- Closes the tail of an underwater motor whose rotor space is full of water, and carries the rear bearing. It comes off for bearing changes.
- Datum: tail face, on the axis.
- Can: recess 30.2 mm across and 2 mm deep, then a 19 mm bore. Three M2 threads at 11.7 mm radius, at 90°, 210° and 330°, tapped 3.8 mm deep. The can's tail edge is rounded at 7 mm on a 40 mm diameter, and the cover should carry that curve on.
- Bearing: 4 × 11 × 4 mm, from 3 to 7 mm, sliding in its seat. The shaft ends at 3 mm.
- Rotor: 18 mm across, starts at 9 mm, 0.35 mm running clearance.
- Thrust: 45 N towards the tail, plus 10 N of preload.
- The space must fill, rinse and drain whichever side lies down.
- Salt water with grit. 2,000 a year.

This cover sets where the rotor's rear end runs, so pilot and bearing seat are turned in one chucking, from 6061-T6 bar. The pilot is 18.95 mm in the can's 19 mm bore, which leaves about 0.02 mm of play once both are anodised. Anodising also keeps the stainless bearing off bare aluminium.

The seat is 4 mm deep, so the bearing ends flush at 7 mm, clear of the rotor. Behind it a relief 9 mm across and 1 mm deep frees the inner ring and seal and takes grease; 2 mm of floor remain.

Water goes through six 2.5 mm holes at 8.5 mm radius. They reach the wall of the rotor space, so little stays behind whichever side is down, and they pass the bearing instead of flushing grit through it.

Thrust asks only 55 / 3 = 18 N of each screw, so M2 is enough. The countersinks put the heads 0.15 mm below the face.

CAD program (FreeCAD, mm):

```python
"""Tail cover. z = 0 is the tail; its face carries on the can's curve."""

import math
import FreeCAD as App
import Part
from FreeCAD import Vector

CASE_D = 40
TAIL_R = 7
LEAD_IN = 0.3
TAIL_BORE = 19  # the can's bore; the rotor passes through it
COVER_D = 30
COVER_T = 2
COVER_L = 7
COVER_PILOT_D = TAIL_BORE - 0.05  # 0.02 of play once both are anodised
RELIEF_D = 9  # clears the bearing's inner ring and seal; packed with grease
RELIEF_L = 1
DRAINS = 6  # at the rotor space's wall, past the bearing: it floods, is rinsed, and drains whichever side lies down
DRAIN_D = 2.5
DRAIN_R = 8.5
COVER_SCREW_ANGLES = (90, 210, 330)
COVER_SCREW_R = 11.7
COVER_SCREW = (2, 5, 4.48, 1.3)  # ISO 10642 M2: thread, length, head, key
COVER_SCREW_SUNK = 0.15
COVER_SINK_D = COVER_SCREW[2] + 2 * COVER_SCREW_SUNK
COVER_HOLE_D = 2.4
BEARING_D = 11
BEARING_W = 4
BEARING_SEAT_D = BEARING_D + 0.025  # H7 once anodised


def polar(radius, angle, z):
    return Vector(radius * math.cos(math.radians(angle)), radius * math.sin(math.radians(angle)), z)


def ring_of(radius, angles, z=0):
    return [polar(radius, angle, z) for angle in angles]


def on_tail_curve(angle):
    """The point of the tail's rounding at that angle (in radians) from its lowest point."""
    return Vector(CASE_D / 2 - TAIL_R + TAIL_R * math.sin(angle), 0, TAIL_R - TAIL_R * math.cos(angle))


# half section, from the tail's rounding round to the axis
rim_angle = math.asin((COVER_D / 2 - (CASE_D / 2 - TAIL_R)) / TAIL_R)
curve_start = on_tail_curve(0)
curve_end = on_tail_curve(rim_angle)
pilot_r = COVER_PILOT_D / 2
seat_r = BEARING_SEAT_D / 2
seat_z = COVER_L - BEARING_W
relief_z = seat_z - RELIEF_L

curve = Part.Arc(curve_start, on_tail_curve(rim_angle / 2), curve_end).toShape()
outline = Part.makePolygon([
    curve_end,
    Vector(COVER_D / 2, 0, COVER_T),
    Vector(pilot_r, 0, COVER_T),
    Vector(pilot_r, 0, COVER_L - LEAD_IN),
    Vector(pilot_r - LEAD_IN, 0, COVER_L),
    Vector(seat_r + LEAD_IN, 0, COVER_L),
    Vector(seat_r, 0, COVER_L - LEAD_IN),
    Vector(seat_r, 0, seat_z),
    Vector(RELIEF_D / 2, 0, seat_z),
    Vector(RELIEF_D / 2, 0, relief_z),
    Vector(0, 0, relief_z),
    Vector(0, 0, 0),
    curve_start,
])
section = Part.Face(Part.Wire([curve] + outline.Edges))
cover = section.revolve(Vector(0, 0, 0), Vector(0, 0, 1), 360)

drain_angles = [i * 360 / DRAINS for i in range(DRAINS)]
for place in ring_of(DRAIN_R, drain_angles, -1):
    cover = cover.cut(Part.makeCylinder(DRAIN_D / 2, COVER_L + 2, place))

hole_r = COVER_HOLE_D / 2
sink_r = COVER_SINK_D / 2 + LEAD_IN
for place in ring_of(COVER_SCREW_R, COVER_SCREW_ANGLES, -LEAD_IN):
    hole = Part.makeCylinder(hole_r, COVER_T + 2 * LEAD_IN, place)
    sink = Part.makeCone(sink_r, hole_r, sink_r - hole_r, place)
    cover = cover.cut(hole.fuse(sink))

result = cover
Part.show(result)
```
